This backbone of a robot hand carries 5 kg hanging at x 230 (x from the wrist face, y from the centre line, z from the wrist axis). It sits at z 7 on the wrist collar's four M3 threads: x 20.5 and 26.7, y ±14.2. Four finger forks hang below it, pivoting at (168, 36.75), (177, 12.25), (168, −12.25) and (154, −36.75). Each has a key, 8 wide and 3 high, that enters from the front, and M2.5 threads 5.5 behind its pivot, 8 to each side. The thumb housing hangs at x 91.1, y 18.6 and 30.8 (M2.5), with 2 mm dowels at y 14.7 and 23.2. The finger-fanning drive stands at z 10 on M2 screws: x 132.5 and 157, y −0.95 and 25.45. Circuit boards and back shell rest at z 15.5; three more boards hang below on M2 standoffs at (34.2, 6.8), (85.8, −10.8), (52.2, −43) and (80.2, −19). Levers on the forks' pivots swing over the chassis from z 13 up and reach 19 back; their spring's M2 post stands at (140, −5), z 15.5. A 25 mm fan at (75.2, 12.1) blows down through it. Covers leave y ±53.9; those of palm and heel hang on 2.2 mm screws at x 70, 91, 108 and 138, y ±51. Yearly need: 150.

All neighbours below meet one plane, so the chassis is milled from 6061-T6 plate in one set-up, lying on its flat underside.

The floor is 3 mm thick, level with the forks' keys, which slide into slots open to the front. From the wrist to x 61 the neck keeps 8 mm of depth, because the moment is largest there. Ahead of it, five ribs 3 mm wide and 8 mm deep run forward. At the neck's end the load gives 49 N × 169 mm = 8.3 N m. The ribs alone have 5 × 3 × 8²/6 = 160 mm³, so they see 52 MPa, far below the alloy's yield.

Pockets go down to a 1.2 mm skin where nothing is fixed, to save mass. Their corners have a 3.1 mm radius for a 6 mm cutter. Where ribs and bosses join each other or the neck, the upright inner corners have that radius too, since no cutter can make them sharp. The gaps round the back shell's bosses narrow to 3.3 mm, so a 3 mm cutter clears those. Bosses of 5 mm lift the boards to z 15.5, and a 22.6 mm hole passes the fan's air.

The model, in FreeCAD:

```python
"""Chassis."""

import math
import FreeCAD as App
import Part
from FreeCAD import Vector

PITCH = 24.5  # from finger to finger
KNUCKLES = {"index": (183, 1.5 * PITCH), "middle": (192, 0.5 * PITCH), "ring": (183, -0.5 * PITCH), "little": (169, -1.5 * PITCH)}
BASE_L = 15
PIVOTS = {name: (x - BASE_L, y) for name, (x, y) in KNUCKLES.items()}  # the spread axes
THUMB_Y = 27
COLLAR_SCREWS = [(x, y) for x in (20.5, 26.7) for y in (-14.2, 14.2)]
SHELL_SCREWS = [(x, y) for x in (56, 130.5) for y in (-35, 35)]
SHELL_BOSS_D = 7.4
PALM_SCREWS = [(x, y) for x in (108, 138) for y in (-51, 51)]
HEEL_SCREWS = [(x, y) for x in (70, 91) for y in (-51, 51)]
DOWEL_D = 2
RUN = 0.03
CHASSIS_Z, CHASSIS_FLOOR_Z, CHASSIS_TOP_Z = 7, 10, 15.5
FORK_NOSE_R = 4.5
FORK_SCREWS = [(-5.5, -8), (-5.5, 8)]
FORK_KEY_W, FORK_KEY_X = 8, -6  # this key slides home in a slot of the chassis; the middle of its round end
SPRING_POST = (140, -5)
SPREAD_Y = PIVOTS["middle"][1]
FRAME_X = 130
FRAME_L = 32
FRAME_FOOT_Y = 13.2
HOUSING_X = (79.7, 84.7, 90.7, 94.2)  # faces of the rear and the front wall
COLUMN_X = 88
COLUMN_SCREWS, COLUMN_DOWELS = ([((COLUMN_X + HOUSING_X[3]) / 2, THUMB_Y + y) for y in places] for places in ((-8.4, 3.8), (-12.3, -3.8)))
DRIVER_HOLES = [(-25.8, -8.8), (25.8, 8.8)]
UPPER_DRIVERS = {"index": (97.5, 36.8, 0), "ring": (97.5, -12.6, 0), "little": (97.5, -36.8, 0), "thumb": (49.5, 0, 90)}  # x, y, turn
STACK, STANDOFF_L = (60, -2), 5
POWER_BOARD = (66.2, -31)
POWER_HOLES = [(-14, 12), (14, -12)]
FAN_AT = (75.2, 12.1)
FAN_P = 20
FAN_BORE = 22.6
CHASSIS_Y, CHASSIS_SKIN_Z, CHASSIS_RIB_Z, LOW_RIB_Z, CHASSIS_RIB_W, BOSS_D = 53.2, 8.2, 15, 12.7, 3, 5
CHASSIS_NECK = [(17.5, 18), (30, 22), (42, 35), (54, 48.5), (68, CHASSIS_Y)]  # x, half width
CHASSIS_NECK_END, COLLAR_SCREW_Z = 61, 12
CORNER_R, CORNER_SINK = 3.1, 0.001  # of upright inner corners, for a 6 mm cutter; how far their fillings run into what they join
CHASSIS_RIBS = [(46, 158), (26.5, 129), (-3.5, 129), (-24.7, 133), (-46, 144)]  # y, front end
LOW_RIBS, LOW_RIBS_X = [(32, 157, 26.5), (-8, 157, -3.5), (-24.7, 157, -24.7)], (118, 129)  # these pass under the levers: y, front end, the high rib that each grows from
CHASSIS_POCKETS = [(19.5, 31, -8.5, 8.5), (33.5, 41, -7, 3.5), (37.5, 58.5, 9.5, 22), (35, 54.5, -21, -9.5), (44.5, 51.5, 24.5, 33.5), (42.5, 51.5, -31.5, -23.5), (63, 87, 32, 43), (105, 117.5, 29.5, 43), (102, 128, -0.5, 23.5), (63, 78, -17.5, -6.5),
                   (105, 156, -22, -11), (63, 90, -41.5, -27.5), (105, 119, -43, -27.5), (136, 156, 34.5, 43.5), (136.5, 153, 2.5, 22), (119, 125.5, 34.5, 42), (135.5, 142, -43, -28)]  # x from and to, y from and to
CHASSIS_POCKETS += [(start, end, *y) for start, end in ((74.5, 87), (95, 104), (112, 134)) for y in ((48.5, 58), (-58, -48.5))]  # in the ledges, between the covers' screws
LEAD_WAYS = [(x, y) for x, y, turn in UPPER_DRIVERS.values()] + [(94.5, 7.5)]  # holes in the chassis, each with a bushing
BUSHING_D = 9.5
BUSHING_FLANGE_D = 11
CLEARANCE = {1.6: 1.8, 2: 2.4, 2.5: 2.9, 3: 3.4}


def contour(*corners):
    """A face through corners (u, v) or (u, v, radius)."""
    arcs, stops = [], []
    for k, corner in enumerate(corners):
        here = Vector(corner[0], corner[1], 0)
        if len(corner) == 2:
            arcs.append(None)
            stops.append((here, here))
            continue
        a, b = ((Vector(other[0], other[1], 0) - here).normalize() for other in (corners[k - 1], corners[(k + 1) % len(corners)]))
        half, r = a.getAngle(b) / 2, corner[2]
        start, end = here + a * (r / math.tan(half)), here + b * (r / math.tan(half))
        arcs.append(Part.Arc(start, here + (a + b).normalize() * (r / math.sin(half) - r), end).toShape())
        stops.append((start, end))
    edges = []
    for arc, p, q in zip(arcs, stops, stops[1:] + stops[:1]):
        if arc is not None:
            edges.append(arc)
        if (p[1] - q[0]).Length > 1e-6:
            edges.append(Part.makeLine(p[1], q[0]))
    return Part.Face(Part.Wire(edges))


def box(u0, u1, v0, v1, r=0):
    return contour(*[(u, v, r) if r else (u, v) for u, v in ((u0, v0), (u1, v0), (u1, v1), (u0, v1))])


def slot(x0, x1, y, width):
    """A face with round ends about (x0, y) and (x1, y)."""
    r = width / 2
    a, b, c, d = Vector(x0, y - r, 0), Vector(x1, y - r, 0), Vector(x1, y + r, 0), Vector(x0, y + r, 0)
    return Part.Face(Part.Wire([Part.makeLine(a, b), Part.Arc(b, Vector(x1 + r, y, 0), c).toShape(), Part.makeLine(c, d), Part.Arc(d, Vector(x0 - r, y, 0), a).toShape()]))


def prism(face, z0, z1):
    return face.translated(Vector(0, 0, z0)).extrude(Vector(0, 0, z1 - z0))


def cylinders(places, d, z0, z1):
    return [Part.makeCylinder(d / 2, z1 - z0, Vector(x, y, z0)) for x, y in places]


FRAME_FEET = [(x, y) for x in (2.5, FRAME_L - 5) for y in (-FRAME_FOOT_Y, FRAME_FOOT_Y)]


def on_board(frame, points):
    return [tuple(frame.multVec(Vector(x, y, 0)))[:2] for x, y in points]


DRIVER_FRAMES = {name: App.Placement(Vector(x, y, CHASSIS_TOP_Z), App.Rotation(Vector(0, 0, 1), turn)) for name, (x, y, turn) in UPPER_DRIVERS.items()}
DRIVER_FRAMES["middle"] = App.Placement(Vector(*STACK, CHASSIS_Z - STANDOFF_L), App.Rotation(Vector(1, 0, 0), 180))
POWER_FRAME = App.Placement(Vector(*POWER_BOARD, CHASSIS_Z - STANDOFF_L), App.Rotation(Vector(1, 0, 0), 180))
DRIVER_BOSSES = [p for name in UPPER_DRIVERS for p in on_board(DRIVER_FRAMES[name], DRIVER_HOLES)]
STANDOFF_HOLES = on_board(DRIVER_FRAMES["middle"], DRIVER_HOLES) + on_board(POWER_FRAME, POWER_HOLES)
FORK_HOLES = [(x + u, y + v) for x, y in PIVOTS.values() for u, v in FORK_SCREWS]
FRAME_HOLES = [(FRAME_X + x, SPREAD_Y + y) for x, y in FRAME_FEET]
FAN_HOLES = [(FAN_AT[0] + side * FAN_P / 2, FAN_AT[1] - side * FAN_P / 2) for side in (-1, 1)]
CHASSIS_THREADS = {2: [*DRIVER_BOSSES, *STANDOFF_HOLES, *FRAME_HOLES, SPRING_POST], 2.5: SHELL_SCREWS + FAN_HOLES}
CHASSIS_HOLES = {2: PALM_SCREWS + HEEL_SCREWS, 2.5: FORK_HOLES + COLUMN_SCREWS, 3: COLLAR_SCREWS}


def boss_foot(x, y, r, wall, way):
    """Fills the corners between a round boss and a rib's side, which lies at y = wall and faces way."""
    r, wall = r - CORNER_SINK, wall - way * CORNER_SINK
    turn = math.acos((way * (wall - y) + CORNER_R) / (r + CORNER_R))
    half, top, crest = (r + CORNER_R) * math.sin(turn), r * math.sin(turn), y + way * r * math.cos(turn)
    corner = half - CORNER_R * math.tan(turn / 2)
    return contour((x - half, wall - way), (x + half, wall - way), (x + half, wall), (x + corner, wall, CORNER_R), (x + top, crest), (x - top, crest), (x - corner, wall, CORNER_R), (x - half, wall))


def stepped_rib(y, end, root):
    """A low rib, with the step by which it grows from the high rib at root."""
    start, step = LOW_RIBS_X
    way = math.copysign(1, y - root)
    heart, side = root - way * 0.3, root + way * (rib - CORNER_SINK)  # in the high rib, and at its side
    return contour((start - CORNER_R, heart), (start - CORNER_R, side), (start, side, CORNER_R), (start, y + way * rib, 1), (end, y + way * rib, 1), (end, y - way * rib, 1), (step, y - way * rib, CORNER_R), (step, heart))


rib = CHASSIS_RIB_W / 2
index, middle, ring, little = (x + FORK_NOSE_R for x, y in PIVOTS.values())
outline = contour(*[(x, -y, 3) for x, y in CHASSIS_NECK], (142, -CHASSIS_Y, 6), (little, -2 * PITCH + 1, 3), (little, -PITCH, 2), (ring, -PITCH, 2), (ring, 0, 2), (middle, 0, 2), (middle, PITCH, 2), (index, PITCH, 2), (index, 2 * PITCH - 2, 3),
                  (150, CHASSIS_Y, 6), *[(x, y, 3) for x, y in CHASSIS_NECK[::-1]])
chassis = prism(outline, CHASSIS_Z, CHASSIS_FLOOR_Z)

# the thick neck and the ribs
comb = [corner for y, end in CHASSIS_RIBS[::-1] for corner in ((CHASSIS_NECK_END, y - rib, CORNER_R), (end, y - rib, 1), (end, y + rib, 1), (CHASSIS_NECK_END, y + rib, CORNER_R))]
ribs = prism(contour((0, comb[0][1]), *comb[1:-1], (0, comb[-1][1])), CHASSIS_FLOOR_Z, CHASSIS_RIB_Z)
feet = [boss_foot(x, y, BOSS_D / 2, middle + way * rib, way) for x, y in DRIVER_BOSSES for middle, _ in CHASSIS_RIBS for way in (-1, 1)
        if x > CHASSIS_NECK_END and abs(y - middle) < 4 and way * (y - middle) + BOSS_D / 2 > rib]
ribs = ribs.multiFuse([prism(foot, CHASSIS_FLOOR_Z, CHASSIS_RIB_Z) for foot in feet]).removeSplitter()
ribs = ribs.common(prism(outline, CHASSIS_FLOOR_Z, CHASSIS_RIB_Z))
chassis = chassis.fuse(ribs).removeSplitter()

low = [box(LOW_RIBS_X[0], end, y - rib, y + rib, 1) if y == root else stepped_rib(y, end, root) for y, end, root in LOW_RIBS]
low += [boss_foot(*SPRING_POST, BOSS_D / 2, LOW_RIBS[1][0] + rib, 1), boss_foot(*SHELL_SCREWS[-1], SHELL_BOSS_D / 2, LOW_RIBS[0][0] + rib, 1)]
chassis = chassis.multiFuse([prism(face, CHASSIS_FLOOR_Z, LOW_RIB_Z) for face in low]).removeSplitter()

bosses = cylinders([*DRIVER_BOSSES, SPRING_POST], BOSS_D, CHASSIS_FLOOR_Z, CHASSIS_TOP_Z)
bosses += cylinders(SHELL_SCREWS, SHELL_BOSS_D, CHASSIS_FLOOR_Z, CHASSIS_TOP_Z)
chassis = chassis.multiFuse(bosses).removeSplitter()

chassis = chassis.cut([prism(box(*pocket, CORNER_R), CHASSIS_SKIN_Z, CHASSIS_TOP_Z) for pocket in CHASSIS_POCKETS])
chassis = chassis.cut(cylinders([UPPER_DRIVERS["thumb"][:2]], BUSHING_FLANGE_D + 1, CHASSIS_FLOOR_Z, CHASSIS_TOP_Z))
chassis = chassis.cut([prism(slot(a[0], b[0], a[1], 6.4), COLLAR_SCREW_Z, CHASSIS_TOP_Z) for a, b in zip(COLLAR_SCREWS, COLLAR_SCREWS[2:])])

ways = cylinders([FAN_AT], FAN_BORE, CHASSIS_Z, CHASSIS_TOP_Z) + cylinders(LEAD_WAYS, BUSHING_D, CHASSIS_Z, CHASSIS_TOP_Z)
ways += [prism(slot(x + FORK_KEY_X, x + FORK_KEY_X + 20, y, FORK_KEY_W), CHASSIS_Z, CHASSIS_TOP_Z) for x, y in PIVOTS.values()]  # each fork's key slides in from the front
chassis = chassis.cut(ways)

for d, places in ((2, CHASSIS_THREADS[2]), (2.5, CHASSIS_THREADS[2.5]), (DOWEL_D + RUN, COLUMN_DOWELS), *((CLEARANCE[size], places) for size, places in CHASSIS_HOLES.items())):
    chassis = chassis.cut(cylinders(places, d, CHASSIS_Z, CHASSIS_TOP_Z))

result = chassis.removeSplitter()
Part.show(result)
```
